Ballast is needed in the nose of an underwater cleaner that otherwise nearly floats. There are two identical pieces per robot, so 100,000 a year, and each must weigh at least 140 g.

Each lies in a plastic pocket 52 mm long and 21 mm wide. At the end farther from the screw, the wheel well's wall runs aslant and stops a 20 mm wide bar 25.2 mm from the pocket's centre. From the pocket's seat there are 21.9 mm up to the filter, of which a rubber pad on top takes 1.5 mm. One M3 screw with a locking and sealing patch comes up through the seat, 5 mm from the pocket's centre along its length, and reaches 5.5 mm into the piece. It must hold when the robot is dropped or turned over.

The pocket drains, but stays wet with chlorinated or salted water for a whole season. Rust stains on a liner would bring complaints. This is ballast, so keep it cheap.

The pocket has room for about 22 cm³, so 140 g needs more than 6.3 g/cm³. Steel does that at the lowest price.

A bar of 49 × 20 × 20 mm holds 19.5 cm³ and weighs 153 g. It leaves 1 mm of play in width and 1 mm at the end nearer the screw, enough for a sawn end and a coating. At the other end, one corner stops 1.2 mm short of the wheel well's wall. A 50 mm bar would leave only 0.2 mm there, which a coating and a rough saw cut use up. With the pad it stands 21.5 mm high, or about 21.7 mm when coated, just under the filter.

Bright-drawn square bar in S235 needs only sawing, one tapped hole and rounded edges. Hot-rolled bar is cheaper, but may be 0.5 mm over size and would then lift the filter. A casting would need a pattern and still have to be tapped. The M3 thread is 7 mm deep in a 9 mm drilling, so the screw's 5.5 mm never bottoms. The hole sits 4.5 mm off the bar's centre, 29 mm from the end at the wheel well, to meet the screw, and the same piece, turned round, serves the other side.

Bare steel would rust within days, so it is zinc plated and then powder coated. Powder would choke the M3 thread, so the hole is plugged while the piece is coated; the thread has only its zinc and the screw's sealing patch against rust.

On sharp edges powder draws thin, and rust would start there and stain the liner. The outer edges are therefore rounded to at least 0.5 mm, by tumbling, before the piece is plated.

The model, in CadQuery:

```python
"""Nose weight."""

import cadquery as cq

NOSE_WEIGHT, NOSE_WEIGHT_X = (49, 20, 20), 0.5  # x counts from the pocket's centre; the bar stops 1.2 short of the wheel well's wall
NOSE_WEIGHT_EDGE = 0.5  # the least radius after tumbling, so that the powder covers the edges
WEIGHT_SCREW_X, WEIGHT_TAP, WEIGHT_DRILL = 5, (3, 7), (2.5, 9)  # one M3 screw from below holds each weight


piece = (
    cq.Workplane("XY", origin=(NOSE_WEIGHT_X, 0, 0))
    .box(*NOSE_WEIGHT, centered=(True, True, False))
    .edges()
    .fillet(NOSE_WEIGHT_EDGE)
)
for d, depth in (WEIGHT_TAP, WEIGHT_DRILL):
    piece = piece.cut(cq.Workplane("XY", origin=(WEIGHT_SCREW_X, 0, 0)).circle(d / 2).extrude(depth))

result = piece
```
